- Keeps hands off the field terminals on the rear of a home inverter: 230 V mains and up to 450 V solar. It comes off with a screwdriver only.
- Datum: x = 0 at the middle of the terminal block, y = 0 at the wall's outer face and outward, z = 0 at the case's lower edge.
- Terminal block: 162 × 28 mm, centred at z = 90, standing out 13 mm.
- Cable shelf below it: 170 mm wide, 39 mm out, from z = 31.5 to 33. The field cables come up through it.
- Fixings: M4 threads in the wall at x = ±98, z = 75.
- Limits: the lid's rim starts at z = 113.5. A panel nut, 16.2 mm across corners, sits at x = -115, z = 80.
- Indoors, occasional knocks. 1,500 a year.

An insulating cover needs no earth wire, so I choose flame-retardant polycarbonate, which also stands knocks. At 1,500 a year it is cut from 2 mm sheet and folded, without a mould.

One blank makes the front, two sides, two fixing ears and a roof. It is 176 mm wide and 43 mm deep outside. Inside, that clears the cable shelf by 1 mm at each side and 2 mm in front. The lower edge at z = 29 overlaps the shelf, so only these narrow slits stay open there.

The roof's top is at z = 112, under the lid's rim, and it ends 0.5 mm from the wall. It is 167 mm wide, which keeps its fold clear of the bends at the front corners. A slit of about 4 mm stays open between roof and sides, too narrow for a finger.

The ears are 18 mm wide. They end at x = ±106, just short of the panel nut.

The model, in CadQuery:

```python
"""Terminal cover. Of insulating sheet, so that it needs no earth."""

import cadquery as cq

HEAVY = 2
CLEAR = {3: 3.4, 4: 4.5, 5: 5.5, 6: 6.6, 8: 9}
COVER_W, COVER_D, COVER_Z, COVER_TOP, COVER_EAR, COVER_SCREWS, COVER_SCREW_Z = 176, 43, 29, 107, 18, 196, 75


def pair(span, x=0, y=0):
    return [(x - span / 2, y), (x + span / 2, y)]


side, ear, roof = COVER_W / 2, COVER_W / 2 + COVER_EAR, COVER_TOP + 2 * HEAVY + HEAVY / 2
bend = 2 * HEAVY  # outside radius of a fold; the inside radius is one thickness

# Half of the hat section, from the middle of the face out to the ear and back
hat = (
    cq.Workplane("XY", origin=(0, 0, COVER_Z))
    .moveTo(0, COVER_D - HEAVY)
    .lineTo(side - bend, COVER_D - HEAVY)
    .tangentArcPoint((side - HEAVY, COVER_D - bend), relative=False)
    .lineTo(side - HEAVY, bend)
    .tangentArcPoint((side + HEAVY, 0), relative=False)
    .lineTo(ear, 0)
    .lineTo(ear, HEAVY)
    .lineTo(side + HEAVY, HEAVY)
    .tangentArcPoint((side, bend), relative=False)
    .lineTo(side, COVER_D - bend)
    .tangentArcPoint((side - bend, COVER_D), relative=False)
    .lineTo(0, COVER_D)
    .mirrorY()
    .extrude(COVER_TOP - COVER_Z)
)

# The roof, folded back from the top of the face
lid = (
    cq.Workplane("YZ")
    .moveTo(COVER_D - HEAVY, COVER_TOP)
    .lineTo(COVER_D, COVER_TOP)
    .lineTo(COVER_D, roof - bend)
    .tangentArcPoint((COVER_D - bend, roof), relative=False)
    .lineTo(0.5, roof)
    .lineTo(0.5, roof - HEAVY)
    .lineTo(COVER_D - bend, roof - HEAVY)
    .tangentArcPoint((COVER_D - HEAVY, roof - bend), relative=False)
    .close()
    .extrude(COVER_W / 2 - 2 * HEAVY - 0.5, both=True)
)

screws = (
    cq.Workplane("XZ")
    .pushPoints(pair(COVER_SCREWS, 0, COVER_SCREW_Z))
    .circle(CLEAR[4] / 2)
    .extrude(3, both=True)
)

result = hat.union(lid).cut(screws)
```
